Both track frames of a 65 kg robot swing on one axle through its hull, 2° each way. Please design that axle; we build 30 a year.

From the machine's centre plane, on each side: the hull's side plate, welded to the axle, lies from 104 to 106. The track frame runs on two flanged plain bushes of 20 bore, and the outer faces of their flanges are at 109.5 and 184.5. A 40 mm washer on the axle's end keeps the frame on, and must leave it 0.5 mm of float however hard it is tightened.

Inside the hull, the battery's face is 17.5 from the axle's centre line.

Each frame's load acts 147 from the centre plane: 540 N vertically over bumps. Turning on the spot adds a moment of up to 30 N m about the vertical. The bushes run dry, in mud, and the hull is painted after welding.

The float must not depend on how the fitter tightens, so the axle itself sets it. Each journal is 75.5 long, from a shoulder at 109.5 to the end at 185; the bushes take 75 of that. The washer is clamped against the end by a screw in an M10 thread, 26 deep.

The bar is 25 in diameter. Stepping down to the 20 journal gives the inner bush's flange a shoulder, and 5 mm stay free to the battery.

The worst section is that shoulder, 37.5 from the load: 540 N × 37.5 mm = 20 N m, with 30 N m square to it, makes 36 N m. On 785 mm³ that is 46 MPa. The threaded hole ends well outside it, so the section is solid.

Journals and ends are masked from the paint and stay bare, hence stainless 304. It is bright bar, turned only at the ends, with a 1 mm chamfer to start the bushes.

The model, in build123d:

```python
"""Pivot axle."""

from build123d import *

RIGHT, LEFT = SIDES = (-1, 1)
UNDER = (Align.CENTER, Align.CENTER, Align.MAX)
PITCH = {2: 0.4, 2.5: 0.45, 3: 0.5, 4: 0.7, 5: 0.8, 6: 1, 8: 1.25, 10: 1.5}
CORE = {3: 2.5, 4: 3.3, 5: 4.2, 6: 5, 8: 6.8, 10: 8.5}
TRACK_Y = 147
PIVOT_D = 20
PIVOT_THREAD = 26
PIVOT_BAR_D = 25
BUSH_FLANGE = 1.5
PIVOT_FLOAT = 0.5
PIVOT_TUBE_L = 72
PIVOT_SHOULDER = TRACK_Y - PIVOT_TUBE_L / 2 - BUSH_FLANGE
PIVOT_END = TRACK_Y + PIVOT_TUBE_L / 2 + BUSH_FLANGE + PIVOT_FLOAT


def at(point, way):
    """A place whose z points along way."""
    return Location(Plane(point, z_dir=way))


def drill(places, d, depth):
    """Holes that go down from each place."""
    with Locations(*places):
        Cylinder(d / 2, depth, align=UNDER, mode=Mode.SUBTRACT)


def tap(places, d, depth):
    """Blind threads, drilled three pitches deeper."""
    drill(places, d, depth)
    drill(places, CORE[d], depth + 3 * PITCH[d])


def outline(points, r=0):
    with BuildSketch() as shape:
        Polygon(*points, align=None)
        if r:
            fillet(shape.vertices(), r)
    return shape.sketch


def turned(profile):
    """The half section (radius, z) of a round piece."""
    return Plane.XZ * outline(profile)


def pivot_profile():
    """From one end inward: a frame's journal, and the shoulder for its inner bush."""
    r = PIVOT_D / 2
    return [(r - 1, PIVOT_END), (r, PIVOT_END - 1), (r, PIVOT_SHOULDER), (PIVOT_BAR_D / 2, PIVOT_SHOULDER)]


profile = pivot_profile()
end = profile[0][1]
with BuildPart() as axle:
    revolve(turned([(0, end), *profile, *[(r, -z) for r, z in profile[::-1]], (0, -end)]), Axis.Z)
    tap([at((0, 0, s * end), (0, 0, s)) for s in SIDES], 10, PIVOT_THREAD)

result = axle.part
```
